Please design the lid of a toy-sized delivery robot's cargo bay. Children open it by hand, and it must stay open by itself.

Datum: middle of the hinge axis, lid shut, front at -y. The bay is 60 mm wide. A 2 mm steel pin runs along the axis, held in both side walls. The roof's surface is at z 3, and the lid should lie flush with it. The opening's front edge is at y -49, with a ledge from there to y -47.3 at z 0.5. Behind the axis the roof begins at y 3.3. A hand may push the free edge with 15 N, open or shut. Indoor use, 200 a year.

Leaning back at 96 degrees puts the lid's weight behind the hinge, so it needs no spring or latch. The price is leverage: 15 N at the free edge presses on the roof's edge with 15 x 48.5/3.33 = 218 N.

The plate is 2.5 mm thick to fill the step between ledge and roof. At the roof's edge it then sees 15 x 45.2 / (59.2 x 2.5²/6) = 11 MPa. It is PLA, printed standing on its side edge: this stress then runs within the layers, the hinge bore stands upright, and only the knob needs support.

It is 59.2 mm wide, 0.4 mm clear a side, and laps the ledge by 1.2 mm. The hinge bar is 5 mm across with a 2.4 mm bore that turns freely on the pin. A rounded heel of 3 mm radius closes the gap to the roof. The knob, 6 mm across and 4 high, sits near the free edge, where lifting is easiest. Three shallow bars are sunk 0.6 mm in the top.

CAD program (CadQuery, mm):

```python
"""Lid. Lying shut. Origin: middle of the hinge axis."""

import math

import cadquery as cq

PLAY = 0.4
MOUTH = 0.3
BAY_W = 60
HINGE_DROP = 3
LID_W, LID_L, LID_T, BAR_D, BAR_BEVEL = BAY_W - 2 * PLAY, 48.5, 2.5, 5, 0.5
KNOB_D, KNOB_H, KNOB_R, KNOB_AT = 6, 4, 1, 44.5
STRIPE_W, STRIPE_PITCH, STRIPE_SHORT, STRIPE_LONG, STRIPE_AT, STRIPE_DEPTH = 6, 10, 23, 30, 23.5, 0.6
PIN_D = 2


def led_in_hole(d, depth):
    """The room of a hole with a chamfered mouth, from z = 0 along +z."""
    return (
        cq.Workplane("XZ")
        .polyline([(0, 0), (d / 2 + MOUTH, 0), (d / 2, MOUTH), (d / 2, depth), (0, depth)])
        .close()
        .revolve(360, (0, 0), (0, 1))
    )


def three_bars(width, pitch, short, long):
    """Three round-ended bars side by side, lengthwise along y, the middle one longer."""
    return (
        cq.Sketch()
        .slot(long - width, width, angle=90)
        .push([(-pitch, 0), (pitch, 0)])
        .slot(short - width, width, angle=90)
        .reset()
    )


bar = (
    cq.Workplane("YZ")
    .circle(BAR_D / 2)
    .extrude(LID_W / 2, both=True)
    .edges("%CIRCLE")
    .chamfer(BAR_BEVEL)
)

arc_mid = HINGE_DROP * math.sqrt(0.5)
plate = (
    cq.Workplane("YZ")
    .moveTo(-LID_L, HINGE_DROP - LID_T)
    .lineTo(0, HINGE_DROP - LID_T)
    # the heel closes the gap to the roof
    .lineTo(0, 0)
    .lineTo(HINGE_DROP, 0)
    .threePointArc((arc_mid, arc_mid), (0, HINGE_DROP))
    .lineTo(-LID_L, HINGE_DROP)
    .close()
    .extrude(LID_W / 2, both=True)
)

pin_hole = (
    led_in_hole(PIN_D + PLAY, LID_W)
    .rotate((0, 0, 0), (0, 1, 0), 90)
    .translate((-LID_W / 2, 0, 0))
)

stripes = (
    cq.Workplane("XY", origin=(0, -STRIPE_AT, HINGE_DROP))
    .placeSketch(three_bars(STRIPE_W, STRIPE_PITCH, STRIPE_SHORT, STRIPE_LONG))
    .extrude(-STRIPE_DEPTH)
)

knob = (
    cq.Workplane("XY", origin=(0, -KNOB_AT, HINGE_DROP))
    .circle(KNOB_D / 2)
    .extrude(KNOB_H)
    .faces(">Z")
    .edges()
    .fillet(KNOB_R)
)

result = bar.union(plate).cut(pin_hole).cut(stripes).union(knob)
```
